A 26 kg battery, 254 mm wide, slides by hand on a steel shelf and needs a guide along each side that also stops it after 350 mm of travel. Measure from the shelf's front edge and the battery's centre line. At home the battery's front is 162 mm in. A post fills 170 to 210 mm in and 135 to 175 mm out, with an 8 mm pad on its front face. Lugs on the battery reach 134 mm out, 7 to 13 mm above the shelf, and their front faces stand 400 mm in when the battery is home. The battery must enter easily from the front. Dry indoor use; 200 guides a year.

The lugs pass 7 mm above the shelf, so a flat bar 6 mm thick clears them by 1 mm. I laser-cut it from S235, which can be welded to the shelf.

Its inner edge stands 0.5 mm off the battery. Over the first 30 mm it flares outward by 10 mm, so a slightly skewed battery finds its way in. The bar is 20 mm wide and 580 long. The post stands in its path, so a notch leaves a strip 7 mm wide beside the battery and clears post and pad.

The guide also keeps the lugs off the post. They pass it with 1 mm to spare, so if the battery could move 1.5 mm sideways, a lug could catch the post by 0.5 mm. With 0.5 mm of play the lugs keep 0.5 mm. The battery then has only 1 mm in all between the guides, so the pair must be welded against a 255 mm gauge, set midway between the posts, or it may bind or catch.

The stop is an M6 screw in a tapped hole, 45 mm from the shelf's edge. Its 10 mm head meets the lug 50 mm in, which is 350 mm of travel, and the screw comes out when the battery has to leave. Nothing is countersunk, so the same piece turned over serves the other side.

CAD program (build123d, mm):

```python
"""Battery guide. Lies on the shelf beside the battery, flared at its mouth and notched round the post; it carries a stop screw.
x runs inward, and x = 0 lies 525 mm in from the shelf's front edge; y = 0 is the battery's centre line, and z = 0 the shelf's top."""

from build123d import *

KEEL_Y = 135
POST = 40
POST_X = 335
POST_Y = KEEL_Y + 20
BATTERY = (570, 254, 98)
MOUNT_T = 8
GUIDE_X = (-520, 60)
GUIDE_W = 20
GUIDE_T = 6
GUIDE_PLAY = 0.5  # less than the 1 mm by which the battery's lugs pass the post
GUIDE_FLARE = (30, 10)
BATTERY_STOP = (-480, BATTERY[1] / 2 + 7)
CUT = Mode.SUBTRACT


def outline(points, on=Plane.XY):
    """A sketch through (u, v) corners; a third number rounds that corner."""
    corners = [p[:2] for p in points]
    area = sum(a[0] * b[1] - b[0] * a[1] for a, b in zip(corners, corners[1:] + corners[:1]))
    with BuildSketch(on) as sketch:
        Polygon(*(corners if area > 0 else corners[::-1]), align=None)
        for u, v, radius in (p for p in points if len(p) == 3):
            fillet(sketch.vertices().sort_by_distance((u, v, 0))[0], radius)
    return sketch.sketch


def prism(points, low, high, on=Plane.XY, mode=Mode.ADD, taper=0):
    extrude(outline(points, on.offset(low)), high - low, dir=on.z_dir, taper=taper, mode=mode)


def rounds(d, low, high, spots=((0, 0),), on=Plane.XY, mode=Mode.ADD):
    with Locations(on.offset((low + high) / 2)), Locations(*spots):
        Cylinder(d / 2, abs(high - low), mode=mode)


def holes(d, low, high, spots=((0, 0),), on=Plane.XY):
    rounds(d, low, high, spots, on, CUT)


def blocks(length, width, low, high, spots=((0, 0),), on=Plane.XY, radius=0, mode=Mode.ADD):
    with BuildSketch(on.offset(low)) as sketch:
        with Locations(*spots):
            RectangleRounded(length, width, radius) if radius else Rectangle(length, width)
    extrude(sketch.sketch, high - low, dir=on.z_dir, mode=mode)


(x0, x1), y, (lead, flare) = GUIDE_X, BATTERY[1] / 2 + GUIDE_PLAY, GUIDE_FLARE
with BuildPart() as part:
    prism([(x0, y + flare), (x0 + lead, y), (x1, y), (x1, y + GUIDE_W), (x0, y + GUIDE_W)], 0, GUIDE_T)
    blocks(POST + MOUNT_T + 2, POST + 1, 0, GUIDE_T, [(-POST_X - MOUNT_T / 2, POST_Y)], mode=CUT)
    holes(6, 0, GUIDE_T, [BATTERY_STOP])

result = part.part
```
